The piston rod of an air cylinder takes about 1.6 kN of push and 2.3 kN of pull, both while it brakes its load. Positions are from the shoulder that the piston bears on, outward positive.

- Runs in a 16 mm bush as 16 f8. Seal lips, 15 mm free, are pushed over the outer end at assembly.
- Outer shoulder at 172.6, then M12 x 1.25, 24 long. A spanner must hold the rod, but the wiper housing reaches 163.6 when retracted.
- Piston stack from 0 to -20.4, bores 9.0 and 9.1. Rubber beads seal on the rod between -7 and -13.4.
- Behind the stack, an M8 x 1.25 nut with 15 mm of thread, tightened to 15 Nm.
- A loose sleeve is trapped ahead of the stack: 14.2 mm eye, 3.8 long, opening at 45° to 16.2. It needs 0.3 mm of end play.
- Only plain ground bar is stocked.
- 20,000 a year.

The seals need a hard, smooth surface and the bar comes uncoated. So I turn the ends on ground C45, grind the rod to 15.94 mm, then hard chrome and polish it to 16 f8.

At the piston end a 14 mm step, 4 mm long, ends in a 45° bevel that traps the sleeve. Behind the shoulder a pilot of 8.98 mm runs for 16 mm. It centres the piston and gives the rubber beads a plain surface. The M8 thread is smaller, so the beads pass over it untouched. It stands 13 mm beyond the stack, inside the nut's 15 mm. The full pull puts 2,300 / 36.6 = 63 MPa on it, besides the tightening.

At the outer end the rod tapers to 14.8 mm, just under the free seal lips, so they slide onto the taper without being cut. The flats are 13 mm across and start 8.5 mm before the shoulder, at 164.1, so they stay outside the wiper housing. But the lips must pass them too, and the flats end inward in a step 1.5 mm high, which can cut the lips if it is left sharp and bare. So the flats' edges on the rod's full diameter have a 0.2 mm round, cut ahead of chroming, and the seals are pushed on over a slotted mounting sleeve that fills the flats, 15.9 mm in diameter so that the bush passes as well, and tapered to 14 mm at its outer end, under the free lips. At the flats' inner ends the rod stands up to 0.04 mm proud of the sleeve, and there the lips meet the round, not an edge.

CAD program (build123d, mm):

```python
"""Rod."""

from math import radians, tan
from build123d import *

BODY_L = 205
EDGE, SMALL_EDGE = 0.4, 0.2
CAP_T = 23
SPIGOT_L = 19
ROD_D = 15.94
ROD_OUT = 30  # the outer shoulder ahead of the front face
ROD_M = 12
ROD_THREAD_L = 24
ROD_TIP = 1.5
ROD_RELIEF_D, ROD_RELIEF_W, ROD_LEAD, ROD_LEAD_D = 10.2, 2.5, 1.5, 14.8
FLATS = 13
FLATS_L = 6
FLATS_R = 2.5
STEM_M = 8
STEM_OUT = 13
STEM_TIP = 0.8
CENTRE_L = 2
PILOT_D = 8.98
PILOT_L = 16
PILOT_LEAD = 1
STEP_D, STEP_L = 14, 4  # its bevel traps the loose sleeve
CORE_T = 4
WASHER_T = 8.2
PISTON_W = 2 * WASHER_T + CORE_T
BARREL_L = BODY_L - 2 * CAP_T
TRAVEL = BARREL_L - 2 * SPIGOT_L - PISTON_W  # 0.6 over the stroke, which no cylinder of a lot may fall short of
STEM_L = PISTON_W + STEM_OUT
ROD_L = TRAVEL + SPIGOT_L + CAP_T + ROD_OUT


def bevel_end(d):
    """Where the step's 45 degree bevel reaches diameter d."""
    return STEP_L + (d - STEP_D) / 2


def section(*corners):
    """Half section for a revolve about z, from (diameter, z) corners."""
    with BuildSketch(Plane.XZ) as half:
        Polygon(*[(d / 2, z) for d, z in corners], align=None)
    return half.sketch.face()


def rims(part, d, z):
    """The round edges of that diameter at that height."""
    return [e for e in part.edges().filter_by(GeomType.CIRCLE) if abs(2 * e.radius - d) < 0.01 and abs(e.arc_center.Z - z) < 0.01]


tip, centre = ROD_L + ROD_THREAD_L, 2 * CENTRE_L * tan(radians(30))
with BuildPart() as rod:
    revolve(section((0, CENTRE_L - STEM_L), (centre, -STEM_L), (STEM_M, -STEM_L), (STEM_M, -PILOT_L - PILOT_LEAD), (PILOT_D, -PILOT_L),
                    (PILOT_D, 0), (STEP_D, 0), (STEP_D, STEP_L), (ROD_D, bevel_end(ROD_D)),
                    (ROD_D, ROD_L - ROD_LEAD), (ROD_LEAD_D, ROD_L), (ROD_RELIEF_D, ROD_L), (ROD_RELIEF_D, ROD_L + ROD_RELIEF_W),
                    (ROD_M, ROD_L + ROD_RELIEF_W), (ROD_M, tip), (0, tip)), Axis.Z)
    fillet(rims(rod, PILOT_D, 0), EDGE)
    chamfer(rims(rod, STEM_M, -STEM_L), STEM_TIP)
    chamfer(rims(rod, ROD_M, tip), ROD_TIP)
    with BuildSketch(Plane.YZ):
        with Locations((0, ROD_L)), GridLocations(FLATS + ROD_D, 0, 2, 1):
            RectangleRounded(ROD_D, 2 * (FLATS_L + FLATS_R), FLATS_R)
    extrude(amount=ROD_D, both=True, mode=Mode.SUBTRACT)
    # spares the seal lips: picked at the flats' inner ends, the round runs on along their sides
    fillet(rod.edges().filter_by(lambda e: ROD_L - FLATS_L - FLATS_R < e.center().Z < ROD_L - FLATS_L - 0.1), SMALL_EDGE)

result = rod.part
```
